One port of a vacuum chamber is a spare and needs a removable lid, 60 a year. The port has a flat seat 114.5 mm across, sunk 4.5 mm into a collar, and a 76 mm bore that runs 9.5 mm further in. An O-ring of 84 mm inner diameter and 2.5 mm cord lies in a groove in the seat. Round it are six M4 threads, 6.2 mm deep, on a 106.5 mm circle. Air presses on the lid with 1 bar, and a moving rack passes 7 mm beyond the bore's inner end. The inner face sees vacuum at room temperature.

The lid carries air pressure and gives the O-ring a flat face. It is turned from a slug of 304 bar to 114 mm across and 5 mm thick, and polished; its six 4.5 mm holes are drilled in a jig.

Pressure over the seal is 0.101 × π/4 × 86.5² = about 600 N, and it pushes the lid onto its seat, so the screws only hold it while vented. Taken as a plain 5 mm disc on the seal, its highest bending stress is about 9 MPa.

A 75.9 mm spigot centres the lid in the bore. It is 3 mm long, enough to guide it before it touches the O-ring, and it ends 6.5 mm short of the bore's inner end, away from the rack. The rim stands 0.5 mm proud of the collar.

The part in build123d (millimetres):

```python
"""Port blank."""

import math
from build123d import *

DOWN = (Align.CENTER, Align.CENTER, Align.MAX)


def polar(radius, angle):
    return radius * math.cos(math.radians(angle)), radius * math.sin(math.radians(angle))


def circle_of(radius, count, start=0):
    return [polar(radius, start + k * 360 / count) for k in range(count)]


CLEAR = {3: 3.4, 4: 4.5, 5: 5.5, 6: 6.6, 8: 9}
LEAD_IN = 0.5  # chamfer on bores, spigots and rims
LOOSE_PLAY = 0.1
PORT_D = 114
BOSS_BORE = 76
PORT_PCD = 106.5
PORT_HOLES = circle_of(PORT_PCD / 2, 6)
LID_T = 5
LID_SPIGOT_D = BOSS_BORE - LOOSE_PLAY
BLANK_SPIGOT = 3


def at(points, z):
    return Locations(*[(x, y, z) for x, y in points])


def bore(d, depth, lead_in=0):
    Cylinder(d / 2, depth, align=DOWN, mode=Mode.SUBTRACT)
    if lead_in:
        Cone(d / 2, d / 2 + lead_in, lead_in, align=DOWN, mode=Mode.SUBTRACT)


def half_section(corners):
    """The half section of a turned piece, from corners (diameter, z) or (diameter, z, chamfer)."""
    with BuildSketch(Plane.XZ) as sketch:
        Polygon(*[(d / 2, z) for d, z, *_ in corners], align=None)
        for d, z, size in (c for c in corners if len(c) == 3):
            chamfer(sketch.vertices().sort_by_distance((d / 2, z, 0))[0], size)
    return sketch.sketch


with BuildPart() as blank:
    revolve(half_section([(0, -BLANK_SPIGOT), (LID_SPIGOT_D, -BLANK_SPIGOT, LEAD_IN), (LID_SPIGOT_D, 0), (PORT_D, 0), (PORT_D, LID_T, LEAD_IN), (0, LID_T)]), Axis.Z)
    with at(PORT_HOLES, LID_T):
        bore(CLEAR[4], LID_T)

result = blank.part
```
